The two rear casters of a transport robot share one cross member that rocks on a lengthwise pin, so both stay on an uneven floor. Design that member.

Take the casters' mounting plane as zero height and the pin's axis as centre. The casters sit 124 to each side. Their plates are 92 across the robot by 80 along it, with M8 holes at 74 × 62. The pin runs 15 below the plane, in a square hub 30 wide and 80 long that is welded on. The chassis is 18 above the plane. Two rubber buffers with M6 studs stand between, 50 to each side.

A 5 mm threshold under one caster must not use up the swing. Each caster pushes up with as much as 1.4 kN. For service the member drops out between lugs 87 apart, through an opening that ends in 150 mm circles round the caster axes. Dry indoor floors; one per robot, 100 robots a year.

Strength wants a thick plate, and the swing wants a thin one. I settle on 10 mm. At the hub's edge a caster bends it with 1,400 N × 109 mm = 153 N m. Over 80 × 10²/6 = 1,333 mm³ that gives 115 MPa, well under the 235 of mild steel. An 8 mm plate would see 179.

Ten millimetres leave 8 under the chassis. The plate is 340 long, so its ends touch after 2.7 degrees, and the 5 mm threshold needs only 1.2.

The length covers both caster plates. The width of 80 matches the hub and leaves 3.5 to each lug. With 8 mm corner radii the plate passes the service opening.

It is a flat laser blank in S235, which welds readily to the hub. The eight M8 and two M6 threads are cut straight into it, so the casters bolt on from below and no screw stands up into the 8 mm gap.

The model, in build123d:

```python
"""Rear beam."""

from functools import cache
from build123d import *

SIDES = (1, -1)  # left, right; or tail, nose
CASTER_X = 124
CASTER_Y = 285
REAR_CASTER_PLATE = (92, 80, 4)
REAR_CASTER_HOLES = (74, 62)
BEAM_L = 2 * CASTER_X + REAR_CASTER_PLATE[0]
BEAM_W = REAR_CASTER_PLATE[1]
BEAM_T = 10
BEAM_BUFFER_X = 50
HIGH = (Align.CENTER, Align.CENTER, Align.MAX)


def grid(dx, dy, x=0, y=0):
    """The corners of a rectangle about (x, y); two points if a side is 0."""
    return sorted({(x + i * dx / 2, y + j * dy / 2) for i in SIDES for j in SIDES}, reverse=True)


def above(points, z=0):
    """Places at the height z that look up."""
    return [Pos(x, y, z) for x, y in points]


REAR_CASTERS, FRONT_CASTERS = [grid(2 * CASTER_X, 0, 0, e * CASTER_Y) for e in SIDES]
BEAM_BUFFERS = grid(2 * BEAM_BUFFER_X, 0)


def holes(places, d, depth):
    """Plain holes, down from each place."""
    with Locations(*places):
        Cylinder(d / 2, depth, align=HIGH, mode=Mode.SUBTRACT)


@cache
def make_rear_beam():
    """It lies on the rear casters, with its underside on z = 0."""
    with BuildPart() as p:
        with BuildSketch():
            RectangleRounded(BEAM_L, BEAM_W, 8)
        extrude(amount=BEAM_T)
        holes(above([q for x, _ in REAR_CASTERS for q in grid(*REAR_CASTER_HOLES, x)], BEAM_T), 8, BEAM_T)
        holes(above(BEAM_BUFFERS, BEAM_T), 6, BEAM_T)
    return p.part


result = make_rear_beam()
```
